Under the element of a compressed-air filter, water collects in a bowl. This part closes the element's lower end, holds the element up, and keeps the swirling air from stirring the water. Datum: the element's lower end face.

- Element: tube, 44 outside, 38 bore, to be centred and closed.
- An M6 threaded rod on the axis reaches 15.5 below the datum and is the only fixing.
- The bowl round it has a bore of about 63; water must run freely down its wall.
- Tightened and removed by hand when the element is changed, without loose hardware.
- Wet air with traces of compressor oil, 5 to 50 °C.
- 3,000 a year.

One moulding can close, centre, clamp and shield, so nothing loose falls out when the element is changed. It is made of acetal (POM), which stands oil and water and takes a thread that is only hand-tight. PA6 would do so too, but it swells by 2% or more when soaked. The 37.6 mm ring would then grow by about 0.75 mm to 38.35 mm, which is 0.35 mm too big for the element's bore: it would jam, and a new element wouldn't go on. In acetal the ring grows by only about 0.1 mm.

The top is a 46 mm disc, 2.5 mm thick, which covers the element's 44 mm end. A ring 3 mm high and 37.6 mm across enters the 38 mm bore with 0.2 mm a side when dry and about 0.15 mm when soaked, and tapers to lead the element on.

From the disc a skirt flares to 55 mm over 8 mm of height. It shades the water below, yet leaves about 4 mm all round for water running down the bowl's wall.

The 12 mm hub is 13 mm deep, which gives the M6 thread two diameters of length in soft material. The rod passes right through it. Disc and skirt keep near 2.5 mm, and every face but the thread opens toward the top or the bottom, so the mould needs no slides.

The part in build123d (millimetres):

```python
"""Baffle, moulded in acetal (POM); PA6 would swell and jam in the element."""

from collections import namedtuple
from math import floor
from build123d import *

class Thread(namedtuple("Thread", "d pitch length ring", defaults=[None])):
    """A screwed joint, measured from its shoulder; its O-ring lies in the relief of the male thread."""
    core = property(lambda s: floor(10 * (s.d - s.pitch) + 0.01) / 10)
    relief = property(lambda s: s.ring.width if s.ring else round(1.6 * s.pitch, 1))
    root = property(lambda s: s.ring.bore if s.ring else round(s.d - 1.5 * s.pitch, 1))
    tapped = property(lambda s: s.length + s.pitch / 2)
    depth = property(lambda s: s.length + 2 * s.pitch)


ROD_THREAD = Thread(6, 1, 11)
ELEMENT_D = 44
ELEMENT_BORE = 38
PLASTIC_WALL = 2.5
BAFFLE_D, BAFFLE_SKIRT, BAFFLE_HUB_D, BAFFLE_HUB_H = 55, 8, 12, 13


def turned(*points):
    """A solid about z from its half section (r, z); a third number rounds that corner."""
    with BuildPart() as solid:
        with BuildSketch(Plane.XZ) as half:
            with BuildLine():
                Polyline(*[p[:2] for p in points], close=True)
            make_face()
            for r, z, radius in (p for p in points if len(p) == 3):
                fillet(half.vertices().sort_by_distance((r, z, 0))[0], radius)
        revolve(axis=Axis.Z)
    return solid.part


seat, spigot, hub, wall = ELEMENT_D / 2 + 1, ELEMENT_BORE / 2 - 0.2, BAFFLE_HUB_D / 2, PLASTIC_WALL
with BuildPart() as baffle:
    add(turned((0, 0), (spigot - 2, 0), (spigot - 1.8, 3), (spigot - 0.2, 3), (spigot, 0), (seat, 0, 1), (BAFFLE_D / 2, -BAFFLE_SKIRT),
               (BAFFLE_D / 2 - wall, -BAFFLE_SKIRT), (seat - 1.3, -wall, 1), (hub + 0.2, -wall, 1), (hub, -BAFFLE_HUB_H), (0, -BAFFLE_HUB_H)))
    Hole(ROD_THREAD.d / 2)

result = baffle.part
```
